Behind each side wall of a pool robot's shell sits a part that holds the hinge pin of a hand latch. The latch hangs in a window of the wall, and the part also closes that window.

Datum: the pin's axis, at mid-width; y outward, z up.
- Pin: 3 x 60 mm, pressed in; its trailing end has a straight knurl, 0.2 mm over its diameter, which bites into the plastic. It carries 65 N downward.
- Latch: 50 mm wide, 6.2 mm radius round the pin, 3 mm thick below it, flush with the shell; it swings out by 88°.
- Shell wall: 2.5 mm thick, on an arc of 420 mm radius whose outermost point is at y = 9.4, z = -52. The window is 51 mm wide and ends at z = 6.7.
- Two styling slots of 50 x 5 mm, at z = 15 and 24.5, should look filled.
- Two shell bosses face down at x = ±24, y = -14, z = 30, for 2.9 mm screws.
- The dirt bin's rim is at z = -26.
- 40,000 a year.

One ABS moulding can hold the pin, close the window and fill the slots, which saves separate trim.

Its base is a plate 60 mm wide and 2.5 mm thick, bowed to lie against the inside of the wall and ending 0.3 mm above the bin's rim. Behind the latch it is thinned to 1.8 mm, which leaves the latch 0.2 mm of air. Round the pin it forms a pocket 50.6 mm wide, with 6.7 mm of radius for the knuckles. The pocket's cheeks have 2.94 mm holes that grip the pin.

Two bars stand in the slots with about 0.24 mm above and below. They are trim, but they also carry load, and they catch the carrier if a screw gives. Two tabs take the screws. The pin lies 11 mm outside the edge of the screws' heads, so on the tabs alone 65 / 2 = 33 N each would make 33 x 11 = 360 N mm in a section of 9.8 x 2.3 mm: about 42 MPa, near the yield of ABS. But at about 20 N on the pin the tabs have bent so far that the bars rest on the slots' lower edges, and these take most of the rest. So the bars must not be left out or given more play.

The mould opens in and out. Screw holes across that direction would need slides, so the tabs have notches open toward the inside; only the pin's holes need slides.

The model, in build123d:

```python
"""Latch carrier. Behind the side wall: its two bars show in the slots, its pocket holds the hinge pin, and its plate closes the latch's window.
The constants count y from the robot's middle and z from the ground; the part itself is drawn about the pin's axis."""

import math
from build123d import *

WALL, THIN = 2.5, 2
CLEAR = 3.3
PIN_D = 3  # the latch's hinge pin
MIDDLE_X = 11
BIN_TOP = 76
BIN_PLAY = 0.3
LATCH_W = 50
LATCH_T = 3
LATCH_HINGE = (92, 102)
BOW_Y, BOW_Z, BOW_R = 101.4, 50, 420  # the arc that the side follows at the latch
KNUCKLE_R = 6.2
VENT_ZS = (117, 126.5)
VENT_H = 5
CARRIER_SCREWS, CARRIER_FOOT, CARRIER_TOP = [(-24, 78), (24, 78)], BIN_TOP + BIN_PLAY, 132


def block(x0, x1, y0, y1, z0, z1):
    return Solid.make_box(abs(x1 - x0), abs(y1 - y0), abs(z1 - z0), Plane((min(x0, x1), min(y0, y1), min(z0, z1))))


def peg(d, tip, root, draft=0.0):
    """A round boss, pin or hole: d across at its tip, growing toward its root by the draft."""
    way = Vector(root) - Vector(tip)
    grown = way.length * math.tan(math.radians(draft))
    plane = Plane(tip, z_dir=way)
    return Solid.make_cone(d / 2, d / 2 + grown, way.length, plane) if draft else Solid.make_cylinder(d / 2, way.length, plane)


def pad(x0, x1, y0, y1, z0, z1, draft=1.0, r=0.0):
    """A block with these sizes at z0, which narrows toward z1 by the draft (or widens, if that is negative)."""
    if draft < 0:
        g = abs(z1 - z0) * math.tan(math.radians(-draft))
        return pad(min(x0, x1) - g, max(x0, x1) + g, min(y0, y1) - g, max(y0, y1) + g, z1, z0, -draft, r and r + g)
    with BuildPart() as part:
        with BuildSketch(Plane(((x0 + x1) / 2, (y0 + y1) / 2, z0), x_dir=(1, 0, 0), z_dir=(0, 0, z1 - z0))):
            RectangleRounded(abs(x1 - x0), abs(y1 - y0), r) if r else Rectangle(abs(x1 - x0), abs(y1 - y0))
        extrude(amount=abs(z1 - z0), taper=draft)
    return part.part.solid()


def outline(points, r=0.0):
    """A flat face with these corners, rounded to r."""
    with BuildSketch() as sketch:
        Polygon(*(points if sum(a[0] * b[1] - a[1] * b[0] for a, b in zip(points, [*points[1:], points[0]])) > 0 else points[::-1]), align=None)
        if r:
            fillet(sketch.vertices(), r)
    return sketch.sketch.face()


def along_z(face, z0, z1):
    return Solid.extrude(Plane.XY.offset(z0) * face, (0, 0, z1 - z0))


def bow(depth):
    """All that lies more than depth inside the arc of the side at the latch."""
    return peg(2 * (BOW_R - depth), (-60, BOW_Y - BOW_R, BOW_Z), (80, BOW_Y - BOW_R, BOW_Z))


def tab_notch(x, y):
    """A screw's notch, open toward -y"""
    return peg(CLEAR, (x, y, 20), (x, y, 35)).fuse(along_z(outline([(x - CLEAR / 2, y), (x + CLEAR / 2, y), (x + CLEAR / 2 + 0.2, y - 6), (x - CLEAR / 2 - 0.2, y - 6)]), 20, 35))


y0, z0 = LATCH_HINGE
inside = lambda depth: Pos(-MIDDLE_X, -y0, -z0) * bow(depth)
inward = lambda x, z_low, z_high, a, b, draft, r=0.0: Rot(-90, 0, 0) * pad(-x, x, -z_high, -z_low, a, b, draft, r)
half, gap = LATCH_W / 2, KNUCKLE_R + 0.5
with BuildPart() as carrier:
    add(block(-half - 5, half + 5, -10, 10, CARRIER_FOOT - z0, CARRIER_TOP - z0) & inside(WALL).cut(inside(2 * WALL)))
    add(inward(half + 4.5, -gap - 2.5, gap + 2.5, 6, -gap - THIN, 1.5, 1) & inside(WALL + 1))
    add([inward(half + 0.3, -gap, gap, -gap, 8, -1), block(-half - 0.4, half + 0.4, 0, 10, CARRIER_FOOT - z0, 0).cut(inside(LATCH_T + 0.2))], mode=Mode.SUBTRACT)
    for z in VENT_ZS:
        add(inward(half - 0.25, z - z0 - VENT_H / 2 + 0.2, z - z0 + VENT_H / 2 - 0.2, -3, 7, 0.5, 0.8) & inside(0.6).cut(inside(WALL + 1)))
    for x, y in CARRIER_SCREWS:
        add(inward(5, CARRIER_TOP - z0 - WALL, CARRIER_TOP - z0, -1.5, y - y0 - 4, 0.5).moved(Pos(x, 0, 0)))
        add(tab_notch(x, y - y0), mode=Mode.SUBTRACT)
    add(peg(PIN_D - 0.06, (-half - 6, 0, 0), (half + 6, 0, 0)), mode=Mode.SUBTRACT)

result = carrier.part
```
